Design the inner jaw of a clamp that ties a sloping leg to a level cross rail under a small spraying aircraft; a separate outer jaw closes against it, and all tightening is done from the outer side. Taking the crossing of the two tube axes as datum, the 20 mm leg leans 20° toward the aircraft's centre as it rises, and the 14 mm rail comes from the centre in the same vertical plane and stops 18 mm short of the datum. Both tubes are thin-walled laminate, landing pulls up to 55 N along the rail, spray and mud reach the joint, and 300 are needed a year.

Two thin tubes must be gripped without crushing or drilling them, so the jaw spreads its hold over long half-round grooves. It is milled in 6061 from the parting face, which reaches both grooves and all threads, and then anodised black.

The block is 70 mm long and 34 mm high, and starts 50 mm inboard of the crossing. That gives the rail 32 mm of grip. The face stands 0.3 mm back from the tubes' centre plane, so the jaws close on the tubes before they meet each other.

Three M3 threads, 9.5 mm deep, take the screws from outside. Two sit above the rail, one on each side of the leg, and the third sits below the rail. There is no fourth: low down the leg leans outward and leaves only about 5 mm of metal beside its groove, too little around an M3 thread.

CAD program (CadQuery, mm):

```python
"""Clamp half B."""

import math
import cadquery as cq

PITCH = {2: 0.4, 2.5: 0.45, 3: 0.5, 4: 0.7, 5: 0.8, 6: 1}
SPLAY = 20
LEG_OD = 20
RAIL_OD = 14
CLAMP_X, CLAMP_H, CLAMP_T, CLAMP_GAP, CLAMP_TAP = (-50, 20), 34, 13, 0.6, 9.5
CLAMP_SCREWS = [(-22, 11), (13, 11), (-22, -12)]


def sin(angle):
    return math.sin(math.radians(angle))


def cos(angle):
    return math.cos(math.radians(angle))


def tapped(m, depth, plane, points):
    """A blind thread, drilled two pitches deeper."""
    starts = cq.Workplane(plane).pushPoints(points)
    thread = starts.circle(m / 2).extrude(depth)
    drill = starts.circle((m - PITCH[m]) / 2).extrude(depth + 2 * PITCH[m], combine=False)
    return thread.union(drill)


LEG_WAY = cq.Vector(-sin(SPLAY), 0, cos(SPLAY))


def clamp_side():
    (x0, x1), h = CLAMP_X, CLAMP_H / 2
    return (
        cq.Workplane("XZ", origin=(0, -CLAMP_T, 0))
        .moveTo((x0 + x1) / 2, 0)
        .rect(x1 - x0, 2 * h)
    )


def make_clamp_jaw():
    """A half and its cap squeeze leg and rail; as built, the jaw lies on the -y side."""
    leg = (
        cq.Workplane(cq.Plane(origin=(0, 0, 0), xDir=(0, 1, 0), normal=LEG_WAY))
        .circle(LEG_OD / 2)
        .extrude(CLAMP_H, both=True)
    )
    rail = (
        cq.Workplane("YZ", origin=(CLAMP_X[0], 0, 0))
        .circle(RAIL_OD / 2)
        .extrude(-CLAMP_X[0])
    )
    split = cq.Plane.named("XZ", origin=(0, -CLAMP_GAP / 2, 0))
    return (
        clamp_side()
        .extrude(-(CLAMP_T - CLAMP_GAP / 2))
        .edges("|Y").edges("<X").fillet(2)
        .edges("|Y").edges(">X").edges("<Z").fillet(1)
        .edges("|Y").edges(">X").edges(">Z").fillet(4)
        .cut(leg)
        .cut(rail)
        .cut(tapped(3, CLAMP_TAP, split, CLAMP_SCREWS))
    )


result = make_clamp_jaw().mirror("XZ")
```
